- Gives a wire-clamping screw its thread inside a moulded plastic fuse block.
- Screw: M5 x 0.8. Tightened, its tip reaches 7.0 mm below the block's deck; opened for the largest wire, it rises 3.2 mm and must still hold.
- Above, flat on the deck, lies a contact strip 0.8 mm thick and 10.2 mm wide. A 10 mm square plate clamps the wire onto it.
- The plastic can spare a pocket 11 mm square for the first 3 mm of depth, then 9 mm round, 8.4 mm deep in all.
- Loads: 2.3 N m of torque, 2.3 kN of clamping held for years, and 80 N pulling up on the strip, 6 mm off the screw's axis.
- Warm, dry cabinet. The plastic creeps under steady load.
- Needed: 400,000 a year.

Steady clamping must not pass through plastic that creeps. The nut therefore has a 10 x 10 mm flange, as large as the clamp plate, right under the strip. Plate, wire, strip and flange close on each other in metal.

The flange is 2.5 mm thick, and its square shape carries the screw's torque into the pocket. Below it an 8 mm shank brings the length to 7 mm, so 3.8 mm of the screw is still in the nut when it is open for the largest wire. The shank is knurled and pressed in hot. The 80 N pull prises over the strip's far edge, so the nut sees 80 x 11.1 / 5.1 = 174 N. Over the shank's side, π x 8 x 4.5 = 113 mm², that is only 1.5 MPa.

At 400,000 a year, cold heading in C10C steel wastes far less than turning from square bar. The second blow forms the square in a die; then the hole is pierced and tapped through, and the nut is zinc plated. A 0.3 mm chamfer leads the shank into its hole.

The part in FreeCAD (millimetres):

```python
"""Terminal nut. Its flange is as large as the pressure plate, so that the wire is clamped between metals only. Its knurled shank is melted into the base."""

import FreeCAD as App
import Part
from FreeCAD import Vector

EDGE_R = 0.3
THREAD = 5
NUT_T = 2.5
NUT_D = 8
NUT_L = 7
PLATE_W = 10
PLATE_R = 0.6

flange = Part.makeBox(PLATE_W, PLATE_W, NUT_T, Vector(-PLATE_W / 2, -PLATE_W / 2, -NUT_T))
corners = [e for e in flange.Edges if e.BoundBox.ZLength > NUT_T / 2]
flange = flange.makeFillet(PLATE_R, corners)

shank = Part.makeCylinder(NUT_D / 2, NUT_L, Vector(0, 0, -NUT_L))
rim = [e for e in shank.Edges if e.CenterOfMass.z < -NUT_L + EDGE_R]
shank = shank.makeChamfer(EDGE_R, rim)

hole = Part.makeCylinder(THREAD / 2, NUT_L + 2, Vector(0, 0, -NUT_L - 1))
nut = flange.fuse(shank).removeSplitter().cut(hole)

result = nut
Part.show(result)
```
